This upright shaft carries a vacuum pump's rotor at 49,200 rpm and up to 90 °C. We need 1,500 a year. Heights run up from its face on the main bearing.

- Below 0: ball bearing 8 × 22 × 7, clamped by an M6 × 1 nut.
- 3.5 to 7.5: a felt of 18 mm bore must catch oil creeping up. The roof above it has a 13 mm hole.
- 17 to 47: bonded motor magnet, 14 mm bore. The motor stator's bore is 25.5, and the rotor is lowered through it.
- 58 to 142.5: aluminium hubs with 0.08 mm interference. Bores are 25 up to 66, 24.5 to 84, 24 to 107, 23.5 to 137, then 23. Heated to 150 °C at most, they take the shaft in one stroke.
- 143.5 to 177: a fixed post of 8.2 mm bore. The 8 mm safety bearing at its top must catch the shaft after 0.2 mm.

A 3 mm key must hold the shaft from above.

Stainless 420 can be hardened, and the top pin needs that because it lands on the safety bearing at full speed. The shaft is turned, hardened at the pin and ground.

Five seats step from 25.08 down to 23.08 mm. The 24.58 seat passes the 25 mm bore with 0.42 mm to spare, so each hub grips only at the end of the stroke. Heat opens a 24 mm bore by 23e-6 × 130 × 24 = 0.07 mm, less than the interference, so the shaft is also chilled in liquid nitrogen. A 28 mm collar stops the stack.

Below the collar nothing exceeds 24 mm, which clears the motor's 25.5 mm bore. The magnet stops against the 24 mm shoulder.

The bearing's journal is 6.5 mm long in a 7 mm ring, so the nut clamps the ring and not the shaft. A groove 1.6 mm wide, opposite the felt, throws off creeping oil.

The 7.6 mm pin leaves 0.2 mm a side in the safety bearing. A 3 mm hexagon socket in its top takes the key.

The part in CadQuery (millimetres):

```python
"""Shaft."""

import math
import cadquery as cq

LIP_Z = 132
BASE_H = 78
SHRINK = 0.08
GAP = 1
SEATS, SEAT_CONE = {"drag": 25, "lower": 24.5, "middle": 24, "upper": 23.5, "inlet": 23}, 1  # stepped, so that each hub grips only at the end of its way
ROTORS = {"lower": (3.5, 36, 23, 54, 0.8), "middle": (5, 36, 28, 46, 0.8), "upper": (7, 28, 34, 35, 0.9), "inlet": (15, 14, 42, 29, 0.8)}  # height, blades, slope, root radius, thickness at the tip
STATORS = {"lower": (3.5, 20, 18, 54), "middle": (4.5, 18, 22, 46), "upper": (6, 20, 33, 34)}  # height, blades in a half, slope, root radius
STAGES = ["lower", "lower", "middle", "middle", "upper", "upper"]  # under the inlet stage
STAGE_H = {kind: ROTORS[kind][0] + STATORS[kind][0] + 2 * GAP for kind in STATORS}
DRAG_Z = 91
DRAG_HUB_H = 8
STAGE_Z = [DRAG_Z + DRAG_HUB_H + sum(STAGE_H[kind] for kind in STAGES[:i]) for i in range(len(STAGES) + 1)]
BEARING_Z = 26
BEARING_W = 7
MAGNET_SLEEVE_D = 24
MAGNET_BORE = 14
MAGNET_Z = 50
MAGNET_L = 30
SHOULDER_D, SHOULDER_L, SHAFT_COLLAR_D, SHAFT_COLLAR_H, SEAT_TOP, PIN_D, SHAFT_TAIL = 12, 11, 28, 3, 175.5, 7.6, 16
DRIP_D, DRIP_Z, DRIP_W = 11, 4.5, 1.6  # this groove throws the oil off above the bearing
PIN_KEY, PIN_KEY_L = 3, 4  # hexagon socket that holds the rotor while its nut is turned
JOURNAL_D, JOURNAL_L, SHAFT_RELIEF_Z, ROOT_R = 8.008, 6.5, -8.5, 0.5  # m5 in the bearing
SHAFT_Z = BEARING_Z + BEARING_W
SEAT_SPANS = list(zip(SEATS.values(), [DRAG_Z, *STAGE_Z[::2]], [*STAGE_Z[::2], SEAT_TOP]))
SPIDER_Z = BASE_H + LIP_Z


def section(*points):
    """Half the section of a round piece: (r, z), (r, z, chamfer) or (r, z, -fillet)."""
    outline = [p[:2] for p in points]
    half = cq.Sketch().polygon([*outline, outline[0]])
    for r, z, size in (p for p in points if len(p) > 2):
        corner = half.reset().vertices(cq.selectors.NearestToPointSelector((r, z, 0)))
        half = corner.chamfer(size) if size > 0 else corner.fillet(-size)
    return half.reset()


def drilled(d, depth, tip=140):
    """A hole down from z = 0 that ends in the drill's point."""
    point = d / 2 * math.tan(math.radians(90 - tip / 2))
    return cq.Workplane("XZ").polyline([(0, 0), (0, -depth - point), (d / 2, -depth), (d / 2, 0)]).close().revolve(360, (0, 0, 0), (0, 1, 0))


magnet, collar, seat_top, top = [z - SHAFT_Z for z in (MAGNET_Z + MAGNET_L, DRAG_Z, SEAT_TOP, SPIDER_Z)]
journal, shoulder, core = JOURNAL_D / 2, SHOULDER_D / 2, MAGNET_BORE / 2 - 0.02
seats = [((d + SHRINK) / 2, z - SHAFT_Z) for d, low, high in SEAT_SPANS for z in (low, high - SEAT_CONE)]
profile = section(
    (0, -SHAFT_TAIL), (3, -SHAFT_TAIL, 0.7), (3, SHAFT_RELIEF_Z), (2.3, SHAFT_RELIEF_Z), (2.3, -JOURNAL_L), (journal, -JOURNAL_L, 0.3), (journal, 0),
    (shoulder, 0), (shoulder, DRIP_Z), (DRIP_D / 2, DRIP_Z), (DRIP_D / 2, DRIP_Z + DRIP_W), (shoulder, DRIP_Z + DRIP_W), (shoulder, SHOULDER_L),
    (core, SHOULDER_L, 0.5), (core, magnet, -ROOT_R), (MAGNET_SLEEVE_D / 2, magnet), (MAGNET_SLEEVE_D / 2, collar - SHAFT_COLLAR_H, -ROOT_R), (SHAFT_COLLAR_D / 2, collar - SHAFT_COLLAR_H),
    (SHAFT_COLLAR_D / 2, collar), (*seats[0], -ROOT_R), *seats[1:], (seats[-1][0] - SEAT_CONE, seat_top), (PIN_D / 2, seat_top, -ROOT_R), (PIN_D / 2, top, 0.5), (0, top),
)
socket = cq.Workplane("XY", origin=(0, 0, top)).polygon(6, PIN_KEY / math.cos(math.pi / 6)).extrude(-PIN_KEY_L)
shaft = (
    cq.Workplane("XZ")
    .placeSketch(profile)
    .revolve(360, (0, 0, 0), (0, 1, 0))
    .cut(drilled(PIN_KEY, PIN_KEY_L + 1.5).translate((0, 0, top)))
    .cut(socket)
)

result = shaft
```
